At each end of its swing, a pneumatic rotary table is stopped by a cushion on the rear face of a piston. Distances are from that face.

- The piston has a 5 mm hole on its axis, 4.5 mm deep, widened to 6.2 mm between 2.9 and 4.5 mm.
- The cushion lands on a flat aluminium floor in an 18 mm round room. A 2 mm air hole opens in this floor, about 8.3 mm off the room's axis, and must not be shut.
- Under a steady 346 N the piston must come to rest 3.33 mm from the floor, because this sets the table's end angle.
- It must absorb 0.05 J while 485 N of air force keeps pushing, and pass on no more than about 1,200 N.
- Air pressure round it changes between 0 and 0.7 MPa at every stroke and must not work it loose.
- Oil mist and grease are present.
- 4,000 a year.

Oil and grease call for nitrile. The end angle calls for a stiff grade, so I take 90 Shore A and press it in a mould.

The pad is 16 mm across and 3.5 mm thick. I estimate that it gives 0.17 mm under 346 N, which puts the piston at 3.33 mm. In the knock it should give 0.55 mm at 1,150 N: half the product is 0.32 J, enough for 0.05 J of load and 0.27 J of air work. Both figures need testing on moulded samples. Squeezed by 16%, the pad bulges to 17.5 mm on average. If its faces grip, its middle reaches about 18 mm and may just touch the wall of the 18 mm room, so the samples must be checked for rubbing there.

A 5.3 mm stem is tight in the 5 mm hole, and its 6 mm barb snaps into the widened part, so air trapped behind it can't blow the bumper out. The barb is small enough to strip from the mould. A groove across the pad's face, 1 mm wide and 0.4 deep, lets air under the seated pad. At rest the pad covers only about half of the air hole in the floor, so air still gets in.

The model, in CadQuery:

```python
"""Bumper. Nitrile of 90 Shore A, which should give 7% under 485 N of air force and 16% in the knock. The pad's back is z = 0; the stem points to +z."""

import cadquery as cq

EDGE, LEAD_IN = 0.3, 0.5  # the barb's straight land; the radius round the pad's face
PAD_D, PAD_HEIGHT, PAD_VENT_WIDTH, PAD_VENT_DEPTH = 16, 3.5, 1, 0.4  # the vent lets the air under the seated pad
STEM_D = 5.3
STEM_LENGTH = 4.2
BARB_D = 6
BARB_Z = 3
BARB_TIP_D = 4.4


def turned(*outline):
    """A solid of revolution about Z from its outline as (diameter, z)."""
    return (
        cq.Workplane("XZ")
        .polyline([(d / 2, z) for d, z in outline])
        .close()
        .revolve(360, (0, 0, 0), (0, 1, 0))
    )


bumper = turned((0, -PAD_HEIGHT), (PAD_D, -PAD_HEIGHT), (PAD_D, 0), (STEM_D, 0), (STEM_D, BARB_Z),
                (BARB_D, BARB_Z), (BARB_D, BARB_Z + EDGE), (BARB_TIP_D, STEM_LENGTH), (0, STEM_LENGTH))
bumper = bumper.faces("<Z").edges().fillet(LEAD_IN)

vent = cq.Workplane("XY", origin=(0, 0, -PAD_HEIGHT)).box(
    2 * PAD_D, PAD_VENT_WIDTH, PAD_VENT_DEPTH, centered=(True, True, False)
)

result = bumper.cut(vent)
```
